Above the drone's power board we need a second storey for its electronics. The datum is the board's centre, x aft.

Four M3 standoffs on a 60 mm square carry the shelf 40 above the board. On top go the flight controller (42 x 42, M3 holes on a 30.5 square, centre at x 24, leads also leaving from its underside) and a taped radio, 32 x 24, 9 g, at x 72. Underneath hang the pusher's speed controller (50 x 28 x 12, 52 g, centre at x 72, on two cable ties 3.6 wide at x 52 and 92) and a taped regulator, 17 x 43, at x -26.5.

Two stiff 8 mm battery leads rise past the shelf at x -18.5 and -6.5, y 28.5. Wing leads rise on both sides at x 6 and 17, y ±28. The speed controller runs warm on 35 °C days. Quantity: 60 a year.

The battery leads set the width: their inner edge is at y 24.5, so the plate is 44 mm wide and clears them by 2.5 mm. Only two cross arms, 10 mm wide and 70 long, reach out to the standoffs, and the leads pass between them.

The warm speed controller rules out PLA. I print the shelf in ASA, lying flat with its posts up.

The plate is 2.5 mm thick and runs from x -35 to 98, so its rear end overhangs the standoffs. Radio and speed controller weigh about 61 g at a lever of 42 mm. Even at an assumed 5 g that is 126 N mm at the rear standoffs. The weakest section lies just ahead of them, at x 24, where the hole for the flight controller's leads leaves 24 of the 44 mm: 113 N mm there make about 4.5 MPa, still little for ASA.

Four posts lift the flight controller 4 mm off the plate, and a 20 mm hole beneath it passes its leads. The posts are bored 4 mm for heat-set M3 inserts. Four slots, 4.6 x 2.5 mm, take the ties close beside the speed controller.

CAD program (build123d, mm):

```python
"""Avionics shelf."""

from build123d import *

FOOTED = (Align.CENTER, Align.CENTER, Align.MIN)
M3_CLEAR = 3.4
M3_INSERT = 4
BOARD_X = 62
BOARD = (70, 70, 2)
BOARD_HOLES = 60
SHELF_T = 2.5
SHELF_WAIST = 44
SHELF_END = 98
CONTROLLER_X = 86
CONTROLLER_HOLES = 30.5
CONTROLLER_POST = 4
PUSHER_ESC_X, PUSHER_ESC, PUSHER_ESC_TIES = 72, (50, 28, 12), 40
CABLE_TIE = (3.6, 1)

with BuildPart() as shelf:
    with BuildSketch():
        with Locations(((SHELF_END - BOARD[0] / 2) / 2, 0)):
            RectangleRounded(SHELF_END + BOARD[0] / 2, SHELF_WAIST, 4)
        with GridLocations(BOARD_HOLES, 0, 2, 1):
            SlotOverall(BOARD[1], 10, rotation=90)
        with GridLocations(BOARD_HOLES, BOARD_HOLES, 2, 2):
            Circle(M3_CLEAR / 2, mode=Mode.SUBTRACT)
        with Locations((PUSHER_ESC_X, 0)), GridLocations(PUSHER_ESC_TIES, PUSHER_ESC[1] + CABLE_TIE[1], 2, 2):
            Rectangle(CABLE_TIE[0] + 1, 2.5, mode=Mode.SUBTRACT)
        with Locations((CONTROLLER_X - BOARD_X, 0)):
            Circle(10, mode=Mode.SUBTRACT)
    extrude(amount=SHELF_T)
    with Locations((CONTROLLER_X - BOARD_X, 0, 0)), GridLocations(CONTROLLER_HOLES, CONTROLLER_HOLES, 2, 2):
        Cylinder(4.5, SHELF_T + CONTROLLER_POST, align=FOOTED)
        Hole(M3_INSERT / 2)

result = shelf.part
```
